A router's gantry rolls on two rails, and this piece holds the wheels at each corner. One design must fit all four corners: 1,200 a year.

Datum is the centre of the beam's underside, mm; y runs along the rail toward the gantry's middle. The beam is channel, 41.3 wide, mouth down, and takes one M10 bolt at datum. The rail's top is 17.4 below datum, its centreline 41.65 inboard and its outer side 21 inboard.

A 38 mm load wheel runs on the rail top and a 42 mm roller, centred 37.5 below datum, on its outer side. Both axes lie at y = 68, and both turn on bearings with M8 axle screws. At one corner a cable hanger bolts on outboard, M8 at y = 40 and 68, 1.6 above datum.

The wheel carries 250 N. In a crash the roller takes 975 N. Keep within y = 90.

Two axles at right angles must keep their places to each other and to the beam, so I mill one block from 6061-T6 rather than join plates. It is 56 mm wide and 104.65 mm long.

A 10 mm foot lies under the beam, held by the single M10 bolt. A crash would turn the block about that bolt with 975 x 68 = 66 N m, so the rest steps up 14 mm beside the beam. The step's shoulder has 0.2 mm of clearance and bears on the beam's side.

The roller's M8 thread goes through the full 24 mm. The side threads are 17 mm deep and stop short of it. One side has a thread at y = 68 and the other at 40 and 68, so either side can take the load wheel, and the block fits left, right, front and rear.

CAD program (CadQuery, mm):

```python
"""Wheel block. Its foot lies under the gantry beam, its shoulder against the beam's side."""

import cadquery as cq

PITCH = {4: 0.7, 5: 0.8, 6: 1, 8: 1.25, 10: 1.5, 12: 1}  # M12 x 1 is a fine thread, not used in this piece
CLEAR = {4: 4.5, 5: 5.5, 6: 6.6, 8: 9, 10: 11, 12: 12.5}

STRUT = 41.3
HALF = STRUT / 2
BEAM_TOP = 860
RAIL_TOP = BEAM_TOP + 2 * STRUT
GANTRY_UNDER = 960
WHEEL_D = 38
BLOCK_W, BLOCK_L, BLOCK_FOOT, BLOCK_RISE, BLOCK_SHOULDER = 56, 84, 10, 14, HALF + 0.2
WHEEL_Y = 68  # at the front stop, wheels and rollers still have 12 mm of rail before them
WHEEL_Z = RAIL_TOP + WHEEL_D / 2 - GANTRY_UNDER
LOOP_BOLT_YS = (40, WHEEL_Y)


def core_depth(d, depth):
    """How deep the tap drill's full diameter goes."""
    return depth + 1.6 * PITCH[d]


def side_tap(s, y, d, depth):
    """A blind tapped hole from the block's side s (-1 or 1) inward; depth is that of the thread."""
    r = d / 2
    core = r - PITCH[d] / 2
    drilled = core_depth(d, depth)
    return (
        cq.Workplane("XY", origin=(s * BLOCK_W / 2, y, WHEEL_Z))
        .polyline([
            (0, 0),
            (0, r),
            (-s * depth, r),
            (-s * depth, core),
            (-s * drilled, core),
            (-s * (drilled + 0.6 * core), 0),
        ])
        .close()
        .revolve(360, (0, 0, 0), (1, 0, 0))
    )


piece = (
    cq.Workplane("XY", origin=(0, (BLOCK_L - HALF) / 2, -BLOCK_FOOT))
    .box(BLOCK_W, BLOCK_L + HALF, BLOCK_FOOT + BLOCK_RISE, centered=(True, True, False))
    .edges("|Z")
    .fillet(3)
    .cut(cq.Workplane("XY").box(BLOCK_W, 2 * BLOCK_SHOULDER, BLOCK_RISE, centered=(True, True, False)))
)

piece = (
    piece.copyWorkplane(cq.Workplane("XY", origin=(0, 0, BLOCK_RISE)))
    .pushPoints([(0, 0)])
    .hole(CLEAR[10])
    .copyWorkplane(cq.Workplane("XY", origin=(0, 0, BLOCK_RISE)))
    .pushPoints([(0, WHEEL_Y)])
    .hole(8)
)

for s, ys in ((-1, [WHEEL_Y]), (1, LOOP_BOLT_YS)):
    for y in ys:
        piece = piece.cut(side_tap(s, y, 8, 17))

result = piece
```
